Each end deck of the cart is a 5 mm plate that ends at the conveyor's bay. That free edge needs support from side to side, as two people may stand on it: 2 kN in the middle.

A frame post stands at each side of the cart, 40 mm square, with its middle 727 mm from the cart's middle plane. The posts' faces that look away from the bay lie in one plane, 40 mm back from the bay's end. The deck's underside is at 890 mm, level with the posts' tops, and its edge stands 30 mm back from the bay's end. The conveyor is lowered into the bay from above, so nothing may stand out past the deck's edge. Skirt panels close both sides, 1,494 mm apart inside.

I run one straight tube across the back faces of both posts instead of fitting it between them. It then begins 10 mm behind the deck's edge, clear of the conveyor's way down, and its length needs no close fit.

At 1,490 mm it laps 38 mm of each post's 40 mm for welding and stays 2 mm short of each side panel. Its top is level with the posts, so deck, posts and rail can be welded together at one height.

Square tube of 40 x 40 x 6 mm in S235 carries the load. With 1,414 mm between the posts, 2 kN makes 0.71 kN m, or about 98 MPa, and a sag of some 4 mm before the deck plate helps. No screws go into it, so a square saw cut at each end finishes the part.

The model, in OpenSCAD:

```openscad
// Deck rail.

$fn = 96;

WIDTH = 1500;
SKIN = 3;
TUBE = 40;
TUBE_T = 6;
TUBE_R = 8;
INNER_X = WIDTH / 2 - SKIN;

DECK_RAIL_L = 2 * INNER_X - 4;

module rounded_square(side, r) {
    offset(r = r)
        square(side - 2 * r, center = true);
}

module tube(length, side, wall, r) {
    rotate([90, 0, 90])
        linear_extrude(height = length, center = true)
            difference() {
                rounded_square(side, r);
                rounded_square(side - 2 * wall, r - wall);
            }
}

tube(DECK_RAIL_L, TUBE, TUBE_T, TUBE_R);
```
